Each year 100 drive wheels are needed for a small robot's tracks. The gearmotor's shaft is 7 mm across with two flats at 4.8 mm, which start at a 9 mm shoulder and run for 8 mm; its end has a hole for a 2.2 × 9.5 mm tapping screw. The track's middle lies 10 mm outboard of that shoulder, and the shaft runs 23.1 mm above the floor. The track has 1.6 mm cross pins at 13.7 mm pitch, with its tread's outer face 5.2 mm and its inner face 3.5 mm outside the pin line, and its side walls leave 11.4 mm between them. Those walls reach 2 mm inside the pin line at the pins. The motor stalls at 0.28 N m; dust and carpet fluff are normal.

The floor height leaves 17.9 mm for the pitch radius, and eight pins at 13.7 mm pitch give exactly 6.85 / sin 22.5° = 17.9 mm.

A hundred a year does not pay for a mould, so I print the wheel in PA12 powder, which also allows hollows. A toothed band 9.6 mm wide runs between the track's walls with 0.9 mm each side. Its tips reach 19.2 mm, short of the tread. The notches are wider than the pins and flare outward, so pins enter freely. Beside the band, an octagonal body 20 mm wide stays inside the walls.

The socket is 7.2 mm across and 5 mm over the flats. At stall the shaft's edges press with about 0.28 / 0.005 = 56 N on each flat, spread along 8 mm. The screw pulls on a 3 mm web at the bottom of a 6 mm well.

The inner side is hollowed round an 11 mm hub, and each tooth has a pocket, to save weight.

CAD program (build123d, mm):

```python
"""Sprocket. The origin is on the shaft's axis in the track's middle, +z points outboard; the shaft's shoulder is at z = -10."""

import math
from build123d import *

DOWN = (Align.CENTER, Align.CENTER, Align.MAX)
TEETH = 8
WHEEL_W, WHEEL_FLATS, WHEEL_CORNER = 20, 28.6, 8
BAND_W, TIP_R, NOTCH_R, NOTCH_AT, NOTCH_FLARE = 9.6, 19.2, 1.3, 18.35, 25
DISH_D, DISH_DEPTH = 26.5, 2
DIMPLE_D, DIMPLE_DEPTH, DIMPLE_RINGS = 1.5, 0.8, ((9.8, 16), (5.2, 6))
HUB_D, RECESS_D, RECESS_DEPTH = 11, 26, 15.7  # hollow from the inner side, for lightness
CORE_W, CORE_L, CORE_AT, CORE_DEPTH = 3, 4.6, 16.6, 8.4  # a pocket in each tooth, from the inner side
SOCKET, SOCKET_DEPTH = (7.2, 5), 8  # takes the gearmotor's 7 mm double-flat shaft
SCREW_WEB, SCREW_HOLE, SCREW_WELL = 3, 2.5, 6
LEAD_IN = 0.4


def octagon():
    with BuildSketch() as outline:
        RegularPolygon(WHEEL_FLATS / 2, TEETH, major_radius=False)
        fillet(outline.vertices(), WHEEL_CORNER)
    return outline.sketch


def toothed_band():
    flare = math.radians(NOTCH_FLARE)
    x, y = NOTCH_AT - NOTCH_R * math.sin(flare), NOTCH_R * math.cos(flare)
    with BuildSketch() as outline:
        Circle(TIP_R)
        with PolarLocations(0, TEETH):
            Polygon((x, -y), (x + 4, -y - 4 * math.tan(flare)), (x + 4, y + 4 * math.tan(flare)), (x, y), align=None, mode=Mode.SUBTRACT)
        with PolarLocations(NOTCH_AT, TEETH):
            Circle(NOTCH_R, mode=Mode.SUBTRACT)
    return outline.sketch


def wheel_blank():
    """The wheel before its socket and screw hole are cut; the dished face is +z."""
    with BuildPart() as wheel:
        extrude(octagon(), amount=WHEEL_W / 2, both=True)
        extrude(toothed_band(), amount=BAND_W / 2, both=True)
        with Locations((0, 0, WHEEL_W / 2)):
            Cylinder(DISH_D / 2, DISH_DEPTH, align=DOWN, mode=Mode.SUBTRACT)
            for radius, count in DIMPLE_RINGS:
                with PolarLocations(radius, count):
                    Cylinder(DIMPLE_D / 2, DISH_DEPTH + DIMPLE_DEPTH, align=DOWN, mode=Mode.SUBTRACT)
        with BuildSketch(Plane.XY.offset(-WHEEL_W / 2)):
            Circle(RECESS_D / 2)
            Circle(HUB_D / 2, mode=Mode.SUBTRACT)
        extrude(amount=RECESS_DEPTH, mode=Mode.SUBTRACT)
        with BuildSketch(Plane.XY.offset(-BAND_W / 2)):
            with PolarLocations(CORE_AT, TEETH, 180 / TEETH):
                SlotCenterToCenter(CORE_L, CORE_W, rotation=90)
        extrude(amount=CORE_DEPTH, mode=Mode.SUBTRACT)
    return wheel.part


with BuildPart() as sprocket:
    add(wheel_blank())
    with BuildSketch(Plane.XY.offset(-WHEEL_W / 2)):
        Circle(SOCKET[0] / 2)
        Rectangle(2 * SOCKET[0], SOCKET[1], mode=Mode.INTERSECT)
    extrude(amount=SOCKET_DEPTH, mode=Mode.SUBTRACT)
    chamfer(sprocket.faces().group_by(Axis.Z)[0].sort_by(SortBy.AREA)[0].inner_wires()[0].edges(), LEAD_IN)
    with Locations((0, 0, WHEEL_W / 2)):
        CounterBoreHole(SCREW_HOLE / 2, SCREW_WELL / 2, WHEEL_W - SOCKET_DEPTH - SCREW_WEB)

result = sprocket.part
```
